Carries a pipe cutter's wheel toward the tube.

- Datum: wheel centre; distances run rearward, x from the screw axis.
- Guide: 18.1 mm wide, x = -6.1 to 7. The block above (54.5 mm long) must stop the bar with the wheel 23.5 and 123.5 mm ahead of its front face.
- Wheel: 30 mm, hub 14 x 6.85 mm. It must stand out far enough for 6 mm walls.
- Wheel pin: 7.95 mm; 11 mm head seating at z = 7.5. Its sprung ball, 1 mm proud, catches under a face at z = -6.5.
- Screw: 9.9 mm, pushing 2 kN through an 8 mm ball centred at 29.7 mm. Its groove (7.4 mm diameter, 4 mm wide) at 186 mm must hold it when pulled back. Knob hub from 195.5 mm.
- Nut, 8 mm wide, reaches the screw from -x anywhere between 35 and 156 mm.
- Return spring: 24 N, loop for a 3 mm pin at 21 mm, x = 12.5.
- 4,000 a year.

The guide suits a rectangular bar, which needs no key against twist: C45 drawn flat, milled to 18 x 13 mm where it slides. The ends stay 2 mm higher, and these shoulders, 154.5 mm apart, are the travel stops.

A 10 mm bore from the rear takes the screw. Its 118° drill point is the ball's seat, the only place that is hardened. A 10 mm slot opens the bore toward the nut and leaves 4 mm of steel at each side and 2 mm below.

The fork is 7 mm wide, and the nose ends 7 mm ahead of the wheel's centre, so 8 mm of wheel stands free. The upper ear is 4 mm thick and stepped to clear the pin's head. Its bore has a 0.5 mm chamfer that presses the ball in. The lower ear is 3 mm thick and keeps a square edge for the ball to catch.

A 3 mm cross hole 5.3 mm off the axis takes a pin that runs in the screw's groove. It goes right through, so the pin can be punched out. A blind 3 mm hole anchors the spring.

The model, in OpenSCAD:

```openscad
// Sliding bar. Y runs forward, toward the tube, and the wheel's centre is at y = 119, so a place d mm behind it is at y = 119 - d.

$fn = 96;
eps = 0.01;

BAR_W = 18;
BAR_FLOOR = 7;
BAR_TOP = -6;
BAR_RAISED = -8;
BAR_R = 1;
BAR_REAR = -75;
BOSS_Y = -59;
SHOULDER_Y = 95.5;
WHEEL_Y = 119;
TROUGH_D = 10;
TROUGH_FROM = -40;  // between the centres of its round ends
TROUGH_TO = 82;
FORK_Y = 102.5;
FORK_GAP = 7;
FORK_R = 3.2;
RUNOUT_Y = 97.5;
RUNOUT_X = -3;
EAR_W = 15;
EAR_R = 7;
NOSE_R = 6;
STEP_Y = WHEEL_Y - 6;  // the upper ear's step clears the wheel pin's head all round
BAR_NOSE = WHEEL_Y + EAR_R;
LEAD_IN = 0.5;  // the detent ball goes in by a chamfer, and catches behind the lower ear's square edge
CATCH_Z = -6.5;
THRUST_Y = 91;  // the screw's bore ends in the drill's point, the thrust ball's seat
POINT = 118;
POINT_Y = THRUST_Y + TROUGH_D / 2 / tan(POINT / 2);
AXLE_D = 8;
KEEP_Y = -67;
KEEP_OFF = 5.3;
SMALL_PIN_D = 3;
BAR_ANCHOR_Y = FORK_Y - 1.5 * SMALL_PIN_D;
BAR_ANCHOR_IN = 5;

module rectangle(x0, x1, y0, y1, radius = 0) {
    if (radius > 0)
        hull()
            for (x = [x0 + radius, x1 - radius], y = [y0 + radius, y1 - radius])
                translate([x, y]) circle(r = radius);
    else
        translate([x0, y0]) square([x1 - x0, y1 - y0]);
}

// A box about z = 0, with the corners that an end mill along X leaves.
module slab(x0, x1, y0, y1, width, radius = 0) {
    translate([x0, 0, 0])
        rotate([90, 0, 90])
            linear_extrude(height = x1 - x0)
                rectangle(y0, y1, -width / 2, width / 2, radius);
}

module side() {
    linear_extrude(height = 2 * BAR_W, center = true)
        hull() {
            rectangle(BAR_RAISED, BAR_FLOOR, BAR_REAR - eps, BAR_NOSE - NOSE_R);
            for (x = [BAR_RAISED + NOSE_R, BAR_FLOOR - NOSE_R])
                translate([x, BAR_NOSE - NOSE_R]) circle(r = NOSE_R);
        }
}

module fork() {
    slab(BAR_RAISED - eps, BAR_FLOOR + eps, FORK_Y, BAR_NOSE + FORK_GAP, FORK_GAP, FORK_R);
}

module step() {
    slab(BAR_RAISED - eps, BAR_FLOOR + eps, STEP_Y, BAR_NOSE + FORK_GAP, FORK_GAP);
}

module trough() {
    translate([BAR_RAISED, 0, 0])
        rotate([90, 0, 90])
            linear_extrude(height = -BAR_RAISED)
                hull()
                    for (y = [TROUGH_FROM, TROUGH_TO])
                        translate([y, 0]) circle(d = TROUGH_D);
}

module bore() {
    rotate([-90, 0, 0])
        rotate_extrude()
            polygon([
                [0, BAR_REAR - eps],
                [TROUGH_D / 2, BAR_REAR - eps],
                [TROUGH_D / 2, THRUST_Y],
                [0, POINT_Y]
            ]);
}

module blank() {
    intersection() {
        rotate([-90, 0, 0])
            translate([0, 0, BAR_REAR])
                linear_extrude(height = BAR_NOSE - BAR_REAR)
                    rectangle(BAR_RAISED, BAR_FLOOR, -BAR_W / 2, BAR_W / 2, BAR_R);
        side();
    }
}

module axle_hole() {
    translate([0, WHEEL_Y, 0]) {
        cylinder(d = AXLE_D, h = BAR_W + 2 * eps, center = true);
        translate([0, 0, EAR_W / 2 - LEAD_IN])
            cylinder(r1 = AXLE_D / 2, r2 = AXLE_D / 2 + LEAD_IN + eps, h = LEAD_IN + eps);
    }
}

// A hole for a small pin, drilled from the bar's floor.
module pin_hole(y, z, depth) {
    translate([BAR_FLOOR - depth, y, z])
        rotate([0, 90, 0])
            cylinder(d = SMALL_PIN_D, h = depth + eps);
}

module bar() {
    difference() {
        blank();
        slab(BAR_RAISED - eps, BAR_TOP, BOSS_Y, SHOULDER_Y, BAR_W + 2 * eps);  // its ends stop on the block
        slab(BAR_RAISED - eps, RUNOUT_X, RUNOUT_Y, BAR_NOSE, FORK_GAP, FORK_R);
        fork();
        translate([0, 0, (EAR_W + FORK_GAP) / 2]) step();
        translate([0, 0, CATCH_Z - FORK_GAP / 2]) fork();  // room for the detent
        trough();
        bore();
        axle_hole();
        pin_hole(KEEP_Y, -KEEP_OFF, BAR_FLOOR - BAR_RAISED + eps);
        pin_hole(BAR_ANCHOR_Y, 0, BAR_ANCHOR_IN);  // the pin seats on its bottom
    }
}

bar();
```
